A quadcopter's nose camera hangs between two side pieces; this is the right one. Coordinates in mm: y rearward from the body's centre, z up from the ground, and distances sideways from the centreline.

The piece stands between the floor (z = 10.5) and the roof (z = 42.5), centred 13.5 out. M2 screws enter from below at y = -58.5 and -51.5, from above at y = -58.5 and -46.5, about 4 to 4.5 deep.

The camera case is 19 wide and 19 high, with a flat back 7.5 behind its tilt axis at y = -59.5, z = 28. An M2 screw with a 5 mm washer enters each side of the case. Stock nylon spacers are 4 long. The camera must tilt from level to 40° up by hand, stay where it is set, and stop at both ends. A crash puts 40 N on the lens front, 11.5 ahead of the axis. Stay behind y = -71.

Screws enter the edges from both ends, so the piece must hold M2 threads in its own thickness. I mill it from 8 mm 6061-T6 plate, as the stop lug makes it 7.25 mm deep in all. Its body is 3.5 mm thick, which leaves 0.75 mm beside each thread, and I anodise it. The top band is 4.5 mm deep, so a screw 4 mm in has ten turns.

Two windows leave an 11 mm round boss at the tilt axis, tied to the front bow and the back bar. The inner face is sunk 1.75 mm there, which makes the gap to the case exactly the stock 4 mm spacer. Tightening the screw squeezes boss, spacer and case, and friction holds the angle.

For the stops I use the case's flat back. A wedge lug on the back bar reaches in to 8 mm from the centreline, so it overlaps the case's back by 1.5 mm. One face is upright for level, the other slants 40° for full tilt. Contact reaches 8 mm from the axis, so each of two lugs takes 40 x 11.5 / (2 x 8) = 29 N.

CAD program (build123d, mm):

```python
"""Camera cheek. For the right side: x is the craft's y, y its z, and +z points inward from the middle of the body's thickness, 13.5 out."""

from math import radians, tan
from build123d import *

FOOT_H = 5
ARM_T = 4
BOTTOM_T = 1.5
BAY_H = 32  # between bottom and top plate
ARM_Z = FOOT_H  # underside of the arms
MOTOR_Z = ARM_Z + ARM_T  # top of the arms, underside of the bottom plate
DECK_Z = MOTOR_Z + BOTTOM_T
ROOF_Z = DECK_Z + BAY_H
M2 = 2
M2_CORE = 1.6
M2_CLEAR = 2.2
TAP_ROOM = 1.5
CAMERA_Y = -59.5
CAMERA_Z = 28
CAMERA_BACK = 7.5
CAMERA_TILT = 40
CHEEK_T, CHEEK_X = 3.5, 13.5
CHEEK_SEAT_D, CHEEK_SEAT_DEPTH, CHEEK_BOSS_D = 6.5, 0.5, 11
CHEEK_BACK, CHEEK_BAR = -48.5, -54  # the back bar's edges
RELIEF, RELIEF_Y, RELIEF_Z = 1.75, -65, (18.5, 37.5)  # the inner face is sunk between the tapped bands
LUG_X, LUG_W = 8, 2  # the stop lug reaches in behind the camera's case
LUG_Y, LUG_Z = CAMERA_Y + CAMERA_BACK, CAMERA_Z - CAMERA_BACK * tan(radians(CAMERA_TILT / 2))  # where its two faces meet
NOSE_SCREW_Y, POST_Y, HEEL_SCREW_Y = -58.5, -46.5, -51.5
CHEEK_BAND = 4.5  # metal round the tapped holes
CHEEK_TAPS = [(NOSE_SCREW_Y, ROOF_Z, -1, 5.5), (POST_Y, ROOF_Z, -1, 5.5), (NOSE_SCREW_Y, DECK_Z, 1, 5.5), (HEEL_SCREW_Y, DECK_Z, 1, 5.5)]  # y, z, way, depth
UP = (Align.CENTER, Align.CENTER, Align.MIN)


def outline(corners):
    """A flat face through corners (x, y, radius)."""
    with BuildSketch() as sketch:
        Polygon(*[c[:2] for c in corners], align=None)
        for x, y, radius in corners:
            if radius:
                fillet(sketch.vertices().sort_by_distance((x, y, 0))[0], radius)
    return sketch.sketch


def cheek_profile():
    """x is the craft's y, y its z. Two windows leave a round boss that hangs between the bow and the back bar."""
    band, corner = ROOF_Z - CHEEK_BAND, 1.05
    with BuildSketch() as windows:
        add(outline([(-61.5, 16.5, 2), (CHEEK_BAR, 17.5, 1.5), (CHEEK_BAR, band, corner), (-62.5, band, 2), (-66, 33, 8), (-66, 22.5, 8)]))
        with Locations((CAMERA_Y, CAMERA_Z)):
            Circle(CHEEK_BOSS_D / 2, mode=Mode.SUBTRACT)
            Rectangle(2 * CHEEK_BOSS_D, 4, mode=Mode.SUBTRACT)
    rounded = [offset(offset(window, -corner), corner) for window in windows.faces()]
    with BuildSketch() as profile:
        add(outline([(-62.5, DECK_Z, 1.5), (CHEEK_BACK, DECK_Z, 0.5), (CHEEK_BACK, band, corner), (POST_Y + 2.5, band, 1), (POST_Y + 2.5, ROOF_Z, 0.5),
                     (-63, ROOF_Z, 2), (-69.4, 34.5, 12), (-69.4, 21, 12)]))
        add(rounded, mode=Mode.SUBTRACT)
        with Locations((CAMERA_Y, CAMERA_Z)):
            Circle(M2_CLEAR / 2, mode=Mode.SUBTRACT)
    return profile.sketch


def lug_profile():
    """A wedge on the back bar: the camera's back lies flat on its upright face when level, and on its slanted face at full tilt"""
    low, top = RELIEF_Z[0] + 1.5, LUG_Z + (CHEEK_BACK - LUG_Y) / tan(radians(CAMERA_TILT))
    return outline([(LUG_Y, low, 0), (LUG_Y + LUG_W, low, 0), (CHEEK_BACK, LUG_Z, 0), (CHEEK_BACK, top, 0), (LUG_Y, LUG_Z, 0)])


def relief_profile():
    """It follows the lug's two faces, and runs out behind the back bar"""
    low, high = RELIEF_Z
    return outline([(RELIEF_Y, low, 1.5), (LUG_Y, low, 1.5), (LUG_Y, LUG_Z, 0), (LUG_Y + (high - LUG_Z) * tan(radians(CAMERA_TILT)), high, 1.5), (RELIEF_Y, high, 1.5)])


with BuildPart() as cheek:
    extrude(cheek_profile(), CHEEK_T / 2, both=True)
    with BuildSketch(Plane.XY.offset(CHEEK_T / 2 - RELIEF)):
        add(relief_profile())
    extrude(amount=RELIEF, mode=Mode.SUBTRACT)
    with BuildSketch():
        add(lug_profile())
    extrude(amount=CHEEK_X - LUG_X)
    with Locations((CAMERA_Y, CAMERA_Z, -CHEEK_T / 2)):  # seat for the screw's head
        Cylinder(CHEEK_SEAT_D / 2, CHEEK_SEAT_DEPTH, align=UP, mode=Mode.SUBTRACT)
    for y, z, way, depth in CHEEK_TAPS:
        with Locations(Plane((y, z, 0), z_dir=(0, way, 0))):
            Cylinder(M2 / 2, depth, align=UP, mode=Mode.SUBTRACT)
            Cylinder(M2_CORE / 2, depth + TAP_ROOM, align=UP, mode=Mode.SUBTRACT)

result = cheek.part
```
